We need a top cover for the hub of a folding toy drone, 50,000 a year. It completes the ball's surface, radius 44 mm about a point 33 mm above the floor on the centre line. All sizes below are in mm from there and the floor.

Hub underneath: 45 square, 52 over its diagonals, walls 1 thick, upper edge on radius 43. Beside each arm root two more walls rise to that radius, from 18.3 out along the diagonal, at least 10.3 apart and 12.6 over both. Circuit board: top face 68.1 high. Two 1.4 mm screws come up through it at (0, ±16.3), and end 71.3 high.

A cap, 1 thick, lies in the middle and stands 0.15 proud: six corners at 18.3, hollow sides at 14.9, underside on radius 43.15. It has a 27.8 ring beneath, and 3.1 bosses at (±15.6, 0) that must pass through.

Four arm roots, 10 wide, turn on the diagonals round pivots 21.5 out and 64.8 high. They need a free way up and outward. Loads are handling and knocks only.

Only handling loads it, so a 1 mm shell between radius 43 and 44 is enough. It is injection moulded in ABS, parted on its hollow side, with no slides.

Four notches 10.5 mm wide let the arm roots pass with 0.25 mm on either side. A small wall closes the inner end of each notch, and a step 0.1 mm deep frames it. Four lips, 8 mm long, drop inside the hub's walls with 0.1 mm of gap and locate the cover.

The cap sinks into a recess with 0.1 mm round its edge and rests on a 1 mm ledge. A 28 mm hole clears its ring, and two round cuts in the hole's edge clear its bosses. Two bosses, 3.1 mm across at the board, reach down to it, so the screws clamp board and cover together with 3.2 mm of thread in the plastic.

The small wall of each notch starts 18.1 mm out along the diagonal and is 1.2 mm thick, so that it runs into the ledge, which ends at 18.15. A wall 1 mm thick would start at 18.3 and leave four slots 0.15 mm wide, 1.8 mm long and nearly 1 mm deep; steel that thin would break.

The model, in CadQuery:

```python
"""Hub cover."""

import math
import cadquery as cq

WALL = 1
RIB_DRAFT = 0.6
GAP = 0.1
BALL_R, BALL_Z = 44, 33
ARM_ANGLES = (-45, 45, 135, 225)  # front right, rear right, rear left, front left
SCREW_PILOT = 1.1
BOSS_D = 3.1
LONG_L = 6


def polar(radius, angle):
    return radius * math.cos(math.radians(angle)), radius * math.sin(math.radians(angle))


BALL_CENTRE = (0, 0, BALL_Z)
HUB_HALF = 22.5
HUB_NOSE = 26
BAY_W = 10.3
NOTCH_X, NOTCH_LIP_Z, NOTCH_RIM, NOTCH_STEP = 19.3, 70.3, 0.6, 0.1
CAP_SCREW_X, COVER_SCREW_Y, HUB_SEAT_Z = 15.6, 16.3, 65.3
CAP_R = BALL_R + 0.15
CAP_CORNER = 18.3
CAP_WAIST = 14.9
TERRACE_R = 13.6
CAP_SEAT_R = CAP_R - WALL
FLIGHT_Z = 67.3
BOARD_T = 0.8


def oblong(x0, x1, width, z0, z1):
    return cq.Workplane("XY", origin=((x0 + x1) / 2, 0, z0)).rect(x1 - x0, width).extrude(z1 - z0)


def square(half, z0, z1):
    return cq.Workplane("XY", origin=(0, 0, z0)).rect(2 * half, 2 * half).extrude(z1 - z0)


def post(x, y, d, z0, z1):
    """A round boss or core pin, d across."""
    plane = cq.Plane(origin=(x, y, z0), xDir=(0.6, 0.8, 0), normal=(0, 0, 1))
    return cq.Workplane(plane).circle(d / 2).extrude(z1 - z0)


def ball(radius):
    return cq.Workplane(cq.Plane(origin=BALL_CENTRE, xDir=(0, 0, -1), normal=(0, 1, 0))).sphere(radius)


def turned(shape, angles):
    copies = [shape.rotate((0, 0, 0), (0, 0, 1), a).val() for a in angles]
    return cq.Workplane("XY").newObject(copies).combine()


HUB_SCREWS = [(CAP_SCREW_X, 0), (-CAP_SCREW_X, 0), (0, COVER_SCREW_Y), (0, -COVER_SCREW_Y)]


def cap_prism(more, z0, z1):
    """Six corners, with hollow sides between them."""
    corner = CAP_CORNER + 1.3 * more
    sketch = cq.Workplane("XY", origin=(0, 0, z0)).moveTo(*polar(corner, 0))
    for k in range(6):
        sketch = sketch.threePointArc(polar(CAP_WAIST + more, 60 * k + 30), polar(corner, 60 * k + 60))
    return sketch.close().extrude(z1 - z0)


def make_hub_cover():
    top = FLIGHT_Z + BOARD_T
    cover = (
        square(HUB_HALF + 0.03, 62, 78)
        .intersect(square(HUB_NOSE - 0.1, 61, 79).rotate((0, 0, 0), (0, 0, 1), 45))
        .intersect(ball(BALL_R))
        .cut(ball(BALL_R - WALL))
    )

    # Ledge under the cap, and lips inside the hub's sides
    bays = turned(oblong(NOTCH_X - WALL - 0.15, 32, BAY_W + 2 * WALL + 0.5, 60, 79), ARM_ANGLES)
    ledge = cap_prism(WALL + GAP, 66, 78).intersect(ball(BALL_R - 0.4)).cut(ball(CAP_SEAT_R - WALL)).cut(bays)
    cover = cover.union(ledge)
    lip = (
        oblong(HUB_HALF - 2 * WALL - GAP, HUB_HALF - WALL - GAP, 8, 64, 78)
        .intersect(ball(BALL_R - 0.4))
        .cut(ball(BALL_R - 2.2))
    )
    cover = cover.union(turned(lip, (0, 90, 180, 270)))

    # The wall of each notch runs into the cut end of the ledge, and leaves no slot there
    wall = oblong(NOTCH_X - WALL - 0.2, NOTCH_X + 1, BAY_W - 0.2, NOTCH_LIP_Z, 78).intersect(ball(BALL_R - 0.4))
    cover = cover.union(turned(wall, ARM_ANGLES))

    boss_h = 78 - top
    boss_r = BOSS_D / 2 + boss_h * math.tan(math.radians(RIB_DRAFT))
    for x, y in HUB_SCREWS[2:]:
        cone = cq.Solid.makeCone(BOSS_D / 2, boss_r, boss_h, cq.Vector(x, y, top), cq.Vector(0, 0, 1))
        cover = cover.union(cq.Workplane(obj=cone).intersect(ball(BALL_R - 0.5)))
        cover = cover.cut(post(x, y, SCREW_PILOT, top, HUB_SEAT_Z + LONG_L + 0.7))

    cover = cover.cut(cap_prism(GAP, 66, 79).cut(ball(CAP_SEAT_R)))
    cover = cover.cut(post(0, 0, 2 * TERRACE_R + 0.8, 66, 79))
    for x, y in HUB_SCREWS[:2]:
        cover = cover.cut(post(x, y, BOSS_D + 0.4, 66, 79))

    cover = cover.cut(turned(oblong(NOTCH_X, 32, BAY_W + 0.2, 60, 79), ARM_ANGLES))
    # a step frames each notch
    rim = oblong(NOTCH_X - NOTCH_RIM, 32, BAY_W + 0.2 + 2 * NOTCH_RIM, 62, 79).cut(ball(BALL_R - NOTCH_STEP))
    return cover.cut(turned(rim, ARM_ANGLES))


result = make_hub_cover()
```
